Design the carrier for the wire feeder on a welding robot's elbow. All sizes run from the elbow's axis: x forward, y left, z up.

- Bracket on the robot: an upright tab with its left face at y = 47, reaching up to z = 68 before it bends away. Two M8 bolts along y at x = -144 and -92, z = 57.
- Feeder, on an insulating plate whose underside is at z = 116: four M6 screws from below at x = -262, -104 and y = -42, 22. The plate covers x = -286 to -78 and y = -58 to 40.
- Welding leads hang from a clamp block on two M6 screws along y, at x = -386 and -342, z = 86, seated at y = -22.
- Two water hoses need a tie near x = -115, z = 87.
- Load 350 N in hard moves, centred near y = -4.
- Hoses and cables rub along it. 3,000 a year.

Everything hangs on one folded sheet of 5 mm S235. The top lies under the feeder. Its left edge turns down at y = 47 to 52, stiffens the top along its length, and deepens at the front to meet the two M8 bolts.

The load sits 54 mm to the right of that flange and tries to fold it. Just above the bracket's tab the flange is 98 mm wide, so 350 × 54 / (98 × 5² / 6) gives 46 MPa.

Behind the feeder a 62 mm wide tab bends down for the clamp of the leads. Its M6 holes are tapped straight through the sheet. The clamp takes the leads' pull, so the feeder's terminals don't. Two 6.6 mm holes in the side flange take the hose tie. The tail is bent up by 20°, and two slots lie just behind the feeder.

Since hoses rub here, all cut edges are broken by 0.3 mm before powder coating. The rail is too long for a tumbler, so abrasive brushes do it.

CAD program (CadQuery, mm):

```python
"""Feeder rail."""

import math
import cadquery as cq


def circle_of(d, count, start=0, at=(0, 0)):
    turns = [math.radians(start + k * 360 / count) for k in range(count)]
    return [(at[0] + d / 2 * math.cos(t), at[1] + d / 2 * math.sin(t)) for t in turns]


def grid_of(us, vs):
    return [(u, v) for u in us for v in vs]


EDGE_BREAK = 0.3  # the chamfer on the sheet's cut edges
CLEAR = {6: 6.6, 8: 9}
CLAMP_SPAN = 44
RAIL_T = 5
RAIL_Y = 52
RAIL_Z = 116
RAIL_BOLTS, FEEDER_BOLTS = grid_of((-144, -92), (57,)), grid_of((-262, -104), (-42, 22))
RAIL_TIE = (-115, 87)
SUPPLY_CLAMP = (-364, 86)
SUPPLY_TAB_Y = -22


def plate(plane, corners):
    """A sheet on a plane, its outline given by corners (u, v, and a radius if rounded)."""
    sheet = cq.Workplane(plane).polyline([corner[:2] for corner in corners]).close().extrude(RAIL_T)
    for u, v, *r in corners:
        if r:
            middle = plane.toWorldCoords((u, v, RAIL_T / 2)).toTuple()
            sheet = sheet.edges(cq.selectors.NearestToPointSelector(middle)).fillet(r[0])
    return sheet


def bend(plane, centre, angles, width, leg=0):
    """A bend about a centre, and the straight leg that follows it."""
    inner, outer = RAIL_T, 2 * RAIL_T
    start, end = angles
    middle = (start + end) / 2

    def at(r, angle, run=0):
        t, run = math.radians(angle), math.copysign(run, end - start)
        return (centre[0] + r * math.cos(t) - run * math.sin(t), centre[1] + r * math.sin(t) + run * math.cos(t))

    side = cq.Workplane(plane).moveTo(*at(inner, start)).threePointArc(at(inner, middle), at(inner, end))
    if leg:
        side = side.lineTo(*at(inner, end, leg)).lineTo(*at(outer, end, leg))
    return side.lineTo(*at(outer, end)).threePointArc(at(outer, middle), at(outer, start)).close().extrude(width)


def break_edges(sheet, thickness):
    """Every cut edge of a bent sheet, on both its sides."""
    sides = sheet.faces().filter(lambda face: all(abs(edge.Length() - thickness) > 0.001 for edge in face.Edges()))
    edges = [edge for face in sides.vals() for edge in face.Edges()]
    cut_edges = [edge for edge in edges if sum(edge.isSame(other) for other in edges) == 1]
    return sheet.newObject(cut_edges).chamfer(EDGE_BREAK)


RAIL_BEND_Y = RAIL_Y - 2 * RAIL_T
RAIL_END = -404
TAB_X = (-160, -76)
RAIL_TAIL_Y, RAIL_TAIL, RAIL_TAIL_ANGLE, RAIL_SIDE_END = (-6, 34), 36, 20, -334
SUPPLY_TAB_X, SUPPLY_BEND_Y = (SUPPLY_CLAMP[0] - 31, SUPPLY_CLAMP[0] + 31), SUPPLY_TAB_Y + 2 * RAIL_T
SUPPLY_TAB = RAIL_Z - 2 * RAIL_T - SUPPLY_CLAMP[1] + 11
RAIL_TOP = [
    (RAIL_END, RAIL_TAIL_Y[0]),
    (SUPPLY_TAB_X[0], RAIL_TAIL_Y[0], 2),
    (SUPPLY_TAB_X[0], SUPPLY_BEND_Y),
    (SUPPLY_TAB_X[1], SUPPLY_BEND_Y),
    (SUPPLY_TAB_X[1], RAIL_TAIL_Y[0], 2),
    (SUPPLY_TAB_X[1] + 6, RAIL_TAIL_Y[0], 2),
    (-300, -58, 10),
    (TAB_X[1], -58, 5),
    (TAB_X[1], RAIL_BEND_Y),
    (RAIL_SIDE_END, RAIL_BEND_Y),
    (RAIL_SIDE_END, RAIL_TAIL_Y[1], 2),
    (RAIL_END, RAIL_TAIL_Y[1]),
]
RAIL_SIDE = [
    (RAIL_SIDE_END, 84, 8),
    (-184, 84, 8),
    (TAB_X[0], 44, 6),
    (TAB_X[1], 44, 6),
    (TAB_X[1], RAIL_Z - 2 * RAIL_T),
    (RAIL_SIDE_END, RAIL_Z - 2 * RAIL_T),
]

top_plane = cq.Plane.named("XY", origin=(0, 0, RAIL_Z - RAIL_T))
windows = (
    cq.Workplane(top_plane)
    .pushPoints([(x, 18.5) for x in (-322, -352)])
    .rect(20, 7)
    .extrude(RAIL_T)
    .edges("|Z")
    .fillet(3.4)
)
top = (
    plate(top_plane, RAIL_TOP)
    .pushPoints(FEEDER_BOLTS)
    .circle(CLEAR[6] / 2)
    .cutThruAll()
    .cut(windows)
)

side = (
    plate(cq.Plane.named("XZ", origin=(0, RAIL_Y, 0)), RAIL_SIDE)
    .pushPoints(RAIL_BOLTS)
    .circle(CLEAR[8] / 2)
    .cutThruAll()
    .pushPoints(circle_of(18, 2, -20, RAIL_TIE))
    .circle(CLEAR[6] / 2)
    .cutThruAll()
)

side_bend = bend(
    cq.Plane.named("YZ", origin=(RAIL_SIDE_END, 0, 0)),
    (RAIL_BEND_Y, RAIL_Z - 2 * RAIL_T),
    (0, 90),
    TAB_X[1] - RAIL_SIDE_END,
)
tail = bend(
    cq.Plane.named("XZ", origin=(0, RAIL_TAIL_Y[1], 0)),
    (RAIL_END, RAIL_Z + RAIL_T),
    (-90, -90 - RAIL_TAIL_ANGLE),
    RAIL_TAIL_Y[1] - RAIL_TAIL_Y[0],
    RAIL_TAIL,
)
# carries the clamp of the welding leads
supply_tab = bend(
    cq.Plane.named("YZ", origin=(SUPPLY_TAB_X[0], 0, 0)),
    (SUPPLY_BEND_Y, RAIL_Z - 2 * RAIL_T),
    (90, 180),
    SUPPLY_TAB_X[1] - SUPPLY_TAB_X[0],
    SUPPLY_TAB,
)

rail = top.union(side_bend).union(side).union(tail).union(supply_tab)
rail = break_edges(rail, RAIL_T)

# clamp threads
clamp_holes = (
    cq.Workplane("XZ", origin=(0, SUPPLY_TAB_Y, 0))
    .pushPoints(circle_of(CLAMP_SPAN, 2, 0, SUPPLY_CLAMP))
    .circle(6 / 2)
    .extrude(-RAIL_T)
)
result = rail.cut(clamp_holes)
```
